A cast cover closes the motor box at the end of a robot's forearm, and this seal must keep coolant out to IP54. Take the middle of the box's rear edge as datum, x ahead. The mating rims are 121 mm wide outside up to x 171 and taper to 108 mm at x 264. There the cover ends, 2 mm short of a separate plate, and a foam strip seals that gap. The opening inside them starts at x 16, 94 mm wide, and narrows to 84 mm from x 221. M4 screws pass at x 10 and 122, y ±53.5, and at x 238, y ±48.5. Tightened down, the rims stand 0.8 mm apart. The cover is opened for service. 1,000 a year are wanted.

The gap is flat and constant, so a die-cut sheet does the job without a groove in either casting. One millimetre of NBR in a 0.8 mm gap is squeezed by a fifth. NBR stands coolant and oil, and a new gasket at each service costs little.

It is a U, open at the front, because the rims end there. Its two ends are cut square at x 264, for the foam strip to pass over them. The band fills the whole rim, 13.5 mm wide along the straight sides and 12 mm at the ends, so the 4.5 mm screw holes keep rubber on both sides. One piece leaves no joints at the rear corners, where spray collects.

CAD program (CadQuery, mm):

```python
"""Cover gasket. The origin lies 914 mm behind the brief's datum: the box's rear edge is at x 914 here."""

import math
import cadquery as cq

MOTOR_BOX_REAR = 914
MOTOR_BOX_TAPER = 1085
FOREARM_END = 1180
MOTOR_BOX_HALF = 61
NOSE_HALF = 54
MOTOR_ROOM_HALF = 47
MOTOR_ROOM_NOSE = 1135
MOTOR_ROOM_NOSE_HALF = 42
GASKET = 1
FOAM_GAP = 2
BOLT_HOLE = 4.5
ARM_COVER_BOLTS = [(x, way * y) for x, y in ((924, 53.5), (1036, 53.5), (1152, 48.5)) for way in (-1, 1)]


def tapered(rear, half, nose, nose_half, radius):
    """A plate that narrows from the taper's start to the nose, with an arc of the given radius between the straights."""
    turn = math.atan2(half - nose_half, nose - MOTOR_BOX_TAPER)
    run = radius * math.tan(turn / 2)
    x0 = MOTOR_BOX_TAPER - run
    x1, y1 = MOTOR_BOX_TAPER + run * math.cos(turn), half - run * math.sin(turn)
    return (
        cq.Workplane("XY")
        .moveTo(rear, -half)
        .lineTo(rear, half)
        .lineTo(x0, half)
        .tangentArcPoint((x1, y1), relative=False)
        .lineTo(nose, nose_half)
        .lineTo(nose, -nose_half)
        .lineTo(x1, -y1)
        .tangentArcPoint((x0, -half), relative=False)
        .close()
        .extrude(GASKET)
    )


# the motor room, open towards the nose
room = tapered(MOTOR_BOX_REAR + 16, MOTOR_ROOM_HALF, MOTOR_ROOM_NOSE, MOTOR_ROOM_NOSE_HALF, 30).edges("|Z and <X").fillet(10)
opening = (
    cq.Workplane("XY", origin=(MOTOR_ROOM_NOSE, 0, 0))
    .box(FOREARM_END + 25 - MOTOR_ROOM_NOSE, 2 * MOTOR_ROOM_NOSE_HALF, GASKET, centered=(False, True, False))
)

result = (
    tapered(MOTOR_BOX_REAR, MOTOR_BOX_HALF - 0.5, FOREARM_END - FOAM_GAP, NOSE_HALF, 60)
    .edges("|Z and <X").fillet(7)
    .cut(room)
    .cut(opening)
    .faces(">Z").workplane(origin=(0, 0, GASKET))
    .pushPoints(ARM_COVER_BOLTS)
    .hole(BOLT_HOLE)
)
```
